- Carries a spray nozzle below a drone's motor pod, clear of the pod's own structure.
- Datum: the pod's underside, measured downward along the stem's axis.
- Above, a holder has a 12.1 mm bore from 27 to 52 mm down, open at the bottom.
- Below, the bought nozzle has a 12.3 mm socket, 13 mm deep, whose floor is 120 mm down. An M3 bolt crosses it 113 mm down.
- The liquid hose runs outside, so nothing flows through this piece.
- Brushing the crop puts 20 N sideways on the nozzle's tip, 185 mm down.
- Constant spray, fertiliser and rinsing.
- 1,200 a year.

Both ends call for a 12 mm round, and only its length and stiffness are left to settle. Filling the upper bore and reaching the nozzle's floor makes it 93 mm long.

The worst bending is at the holder's mouth: 20 N x 133 mm = 2.7 N m. A 12 x 2 mm tube has a section modulus of 136 mm³, so it sees 20 MPa. Solid bar would only add weight at the end of an arm.

I saw it from 6061 tube and drill one 3.2 mm cross hole, 7 mm from the lower end, for the nozzle's bolt. The upper end stays plain and is bonded over its full 25 mm, so no hole weakens the tube where it bends most. Anodising keeps the fertiliser off the metal.

The part in OpenSCAD (millimetres):

```openscad
// Stem tube. z runs up from its lower end, which lies 120 mm below the pod's underside.

$fn = 96;

BOLT_HOLE = 3.2;
STEM_L = 52;
STEM_SEAT = 25;
STEM_TUBE = [12, 2];
STEM_END = -120;
NOZZLE_BOLT_Z = 7;

eps = 0.01;

// A tube up z, with cross holes along x.
module drilled_tube(d, wall, length, holes = []) {
    difference() {
        cylinder(d = d, h = length);
        translate([0, 0, -eps])
            cylinder(r = d / 2 - wall, h = length + 2 * eps);
        for (z = holes)
            translate([-d, 0, z])
                rotate([0, 90, 0])
                    cylinder(d = BOLT_HOLE, h = 2 * d);
    }
}

drilled_tube(STEM_TUBE[0], STEM_TUBE[1], STEM_SEAT - STEM_L - STEM_END, [NOZZLE_BOLT_Z]);
```
